Two gearmotors in a robot, one for its turret and one for its gripper lift, need the same small driving gear on a 3 mm shaft with a flat 1 mm from the axis, which ends 10 mm from the motor's face. Counted from that face, the turret's 126-tooth wheel lies from 3 to 6 mm at 36 mm centres, and the lift's 30-tooth gear from 3.5 to 6.5 mm at 12 mm centres; both are spur gears of module 0.5 and 20° pressure angle. The lift motor gives the most torque, 0.115 N m in either direction, the gear must come off with hand tools, and 70 are needed a year.

The two centre distances both give 18 teeth: 36 × 2 / 0.5 − 126 and 12 × 2 / 0.5 − 30.

I turn the blank from free-cutting brass, hob the teeth and tap one hole. The teeth are 3 mm wide, like both wheels. At 0.115 N m the tooth force is 0.115 / 0.0045 = 26 N, or about 57 MPa at the root with a form factor of 0.3, which brass carries.

A threaded hole through such narrow teeth would cut into them. So a hub 7 mm across and 3.5 mm long stands beyond them, on the side away from the motor, with a radial M2 hole. A set screw there stands on the shaft's flat, so the gear can't turn, and it comes off with a small key.

The whole gear is 6.5 mm long. Slid along the shaft, it suits both wheel positions, and its hub ends at or just short of the shaft's tip. The bore is 3.02 mm, a close sliding fit.

CAD program (build123d, mm):

```python
"""Pinion. On the turret and lift motors; z = 0 is the hub's free end, and z points to the motor"""

import math
from build123d import *

SHAFT_D = 3
MODULE = 0.5
BACKLASH = 0.08
CUT_TOOTH = (20, 1, 1.25, BACKLASH)  # pressure angle; addendum and dedendum in modules; thinning
PINION_TEETH = 18
GEAR_W = 3
HUB_H = 3.5


def polar(r, angle):
    return r * math.cos(math.radians(angle)), r * math.sin(math.radians(angle))


HERE = Location()
FORWARD = Rot(0, 90, 0)  # z points along x
ADD = Mode.ADD
CUT = Mode.SUBTRACT
CENTRE = [(0, 0)]


def rounds(d, places, z, mode=ADD, at=HERE):
    """Bosses or holes between the limits z."""
    with Locations(*[at * Pos(x, y, sum(z) / 2) for x, y in places]):
        Cylinder(d / 2, abs(z[1] - z[0]), mode=mode)


def raised(sketch, z, mode=ADD, at=HERE):
    """A sketch extruded between the limits z."""
    place = at * Pos(0, 0, min(z))
    extrude(sketch.moved(place), amount=abs(z[1] - z[0]), dir=Plane(place).z_dir, mode=mode)


def flank(module, teeth, pitch, form=CUT_TOOTH):
    """(radius, half the tooth's angle) from root to tip of an involute."""
    angle, addendum, dedendum, thinning = form
    base, root, tip = pitch * math.cos(math.radians(angle)), pitch - dedendum * module, pitch + addendum * module
    involute = lambda r: math.tan(a := math.acos(min(base / r, 1))) - a
    half = lambda r: math.degrees(math.pi / 2 / teeth - thinning / 2 / pitch + involute(pitch) - involute(r))
    start = max(base, root)
    return [(r, half(r)) for r in ([root] if base > root else []) + [start, (start + tip) / 2, tip]]


def gear_face(module, teeth, helix=0, form=CUT_TOOTH):
    """A spur gear's outline, with a tooth on the x axis."""
    side, edges = flank(module, teeth, module * teeth / 2 / math.cos(math.radians(helix)), form), []
    for k in range(teeth):
        up, down = ([polar(r, 360 * k / teeth + s * a) for r, a in side] for s in (-1, 1))
        following = polar(side[0][0], 360 * (k + 1) / teeth - side[0][1])
        edges += [Edge.make_three_point_arc(*up[-3:]), Edge.make_line(up[-1], down[-1]), Edge.make_three_point_arc(*down[-3:]), Edge.make_line(down[0], following)]
        edges += [Edge.make_line(*p[:2]) for p in (up, down) if len(side) > 3]
    return Face(Wire(edges))


def spur(teeth, z, module=MODULE, at=HERE):
    raised(gear_face(module, teeth), z, at=at)


GEAR_HUB_D, GEAR_BORE = 7, SHAFT_D + 0.02


def set_screw_hole(z, reach):
    rounds(2, CENTRE, (0, reach), CUT, Pos(0, 0, z) * FORWARD)


teeth = PINION_TEETH

with BuildPart() as part:
    rounds(GEAR_HUB_D, CENTRE, (0, HUB_H))
    spur(teeth, (HUB_H, HUB_H + GEAR_W))
    rounds(GEAR_BORE, CENTRE, (0, HUB_H + GEAR_W), CUT)
    set_screw_hole(HUB_H / 2, GEAR_HUB_D)

result = part.part
```
